I need the large wheel of the pair that swings a robot's two arms. The motor's pinion has 18 teeth, module 1, 20 degrees, and its axis is 52 mm from the shaft's. The motor gives 0.4 N m. The arms turn 115 degrees either way, slowly, and reach 226.5 mm; play at their ends should stay below 1 mm.

Along the shaft, from the robot's centre: the pinion's teeth lie from 21 to 29 mm. The wheel sits in a pocket from 12 to 30 mm. The motor's bracket fills 14.5 to 20.5 mm, but only beyond 29 mm from the shaft's axis.

The shaft is 16.98 mm in diameter, with a flat 7.5 mm from its axis between 12 and 22 mm. The head is lifted at every plate, so keep the wheel light. One per machine, 60 a year.

The centre distance settles the teeth: 2 x 52 - 18 = 86, a ratio of 4.78. The shaft gets 1.9 N m, and the teeth carry 1,900 / 43 = 44 N. On an 8 mm face that is about 13 MPa at the root, so aluminium is enough. 7075 is the harder choice for bare teeth, at about a third of steel's weight.

The bracket leaves no room for the rim beside it, but a hub fits underneath. The teeth therefore stand at one end, and a hub of 30 mm diameter and 8 mm length lies under the bracket. The whole is 16 mm long in the 18 mm pocket.

The hub's wall is 6.5 mm thick and takes an M4 set screw on to the shaft's flat.

The blank is turned with its 17 mm bore, then hobbed; the hub to one side leaves the hob a free run. The pair has 0.1 mm of backlash, which is 0.1 x 226.5 / 43 = 0.5 mm at the arms' ends.

The part in FreeCAD (millimetres):

```python
"""Gear. Module 1, 20 degrees, 0.1 of backlash; the hub's end lies on z = 0."""

import math
import FreeCAD as App
import Part
from FreeCAD import Vector

SHAFT_MID = 17
GEAR_TEETH = 86
GEAR_W = 8
GEAR_HUB = 30
UP = Vector(0, 0, 1)
AFT = Vector(0, 1, 0)

teeth = GEAR_TEETH
hub = GEAR_HUB
bore = SHAFT_MID
screw = 4

pitch = teeth / 2
base, involute = pitch * math.cos(math.radians(20)), lambda a: math.tan(a) - a
half = lambda r: (math.pi / 2 - 0.05) / teeth + involute(math.radians(20)) - involute(math.acos(min(base / r, 1)))
radii = [pitch - 1.25, max(base, pitch - 0.6), pitch + 0.2, pitch + 1]
flanks = [(r, 2 * math.pi * k / teeth + s * half(r)) for k in range(teeth) for s in (-1, 1) for r in radii[::-s]]

corners = [Vector(r * math.cos(a), r * math.sin(a), GEAR_W) for r, a in flanks]
gear = Part.Face(Part.makePolygon(corners + corners[:1])).extrude(UP * GEAR_W)
gear = gear.fuse(Part.makeCylinder(hub / 2, GEAR_W)).removeSplitter()
gear = gear.cut(Part.makeCylinder(bore / 2, 2 * GEAR_W))
gear = gear.cut(Part.makeCylinder(screw / 2, hub / 2, Vector(0, 0, GEAR_W / 2), AFT))

result = gear.removeSplitter()
Part.show(result)
```
